Inside a robot finger, a crank at the base has to move the fingertip through a connecting piece. Its ends turn on two steel pins, 46 mm apart: one of 2.02 mm in the crank, of alloy steel, and a hardened one of 2 mm in the fingertip. The piece must keep that distance in pull and in push.

It runs in a gap of 1.15 mm between the crank's face and the finger's side wall. Around each pin's centre the wall leaves a radius of 2.2 mm. With the finger straight, the end of a fixed keeper pin stands 27 mm along from the crank's pin, 1.25 mm from that wall, and keeps the piece from bowing inward.

The drive pulls or pushes with up to 109 N. If someone knocks the end of the fingertip with 40 N, 44.5 mm from its hinge, the pull on its 3.68 mm lever rises to 484 N, and the piece may not stretch for good. A knock on the nail side pushes it just as hard. Lightly oiled, indoors; a hundred a year.

The gap decides the thickness: 1 mm sheet leaves 0.15 mm of side play in all. I laser the outline from 304 stainless, cold-rolled to a yield of at least 500 MPa (quarter-hard), and ream the two holes to 2.05 mm, since a laser-cut edge is too rough to turn on a pin.

The eyes have a 2 mm radius, which clears the wall by 0.2 mm. Across the hole they have (4 − 2.05) × 1 = 1.95 mm², so the knock gives 484 / 1.95 = 248 MPa, over the roughly 205 MPa at which soft 304 yields. The end of the eye fares worse: the pin shears it on two faces of 0.975 × 1 mm, again with 248 MPa, and soft 304 yields in shear at about 119 MPa.

So in soft sheet the eyes would stretch for good, and they can't grow. That is why I take the quarter-hard sheet: its 500 MPa is twice the pull across the hole, and it bears about 290 MPa in shear, 1.17 times what the knock puts on the end of the eye.

The shank is 2.4 mm wide and sees 202 MPa in the same knock, well within the harder sheet, with 1 mm fillets into the eyes. In push, a free 46 mm strip of this section buckles at about 180 N, above the drive's 109 N but far below the knock's 484 N. In the knock it leans on the side wall or on the keeper pin: over the 27 mm from the crank's pin to the keeper it buckles only at about 180 × (46 / 27)² = 520 N. So the piece must not be used without the keeper.

The model, in OpenSCAD:

```openscad
// Link.

$fn = 96;

PROXIMAL_LENGTH = 46;
LINK_T = 1;  // 304 cold-rolled to a yield of at least 500 MPa; in soft sheet a knock would stretch the eyes
LINK_W = 2.4;
EYE_R = 2;
LINK_PIN_D = 2;

module link_outline() {
    offset(r = -1) offset(delta = 1) {
        for (x = [0, PROXIMAL_LENGTH])
            translate([x, 0]) circle(EYE_R);
        translate([0, -LINK_W / 2]) square([PROXIMAL_LENGTH, LINK_W]);
    }
}

module link() {
    linear_extrude(LINK_T)
        difference() {
            link_outline();
            for (x = [0, PROXIMAL_LENGTH])
                translate([x, 0]) circle(d = LINK_PIN_D + 0.05);
        }
}

link();
```
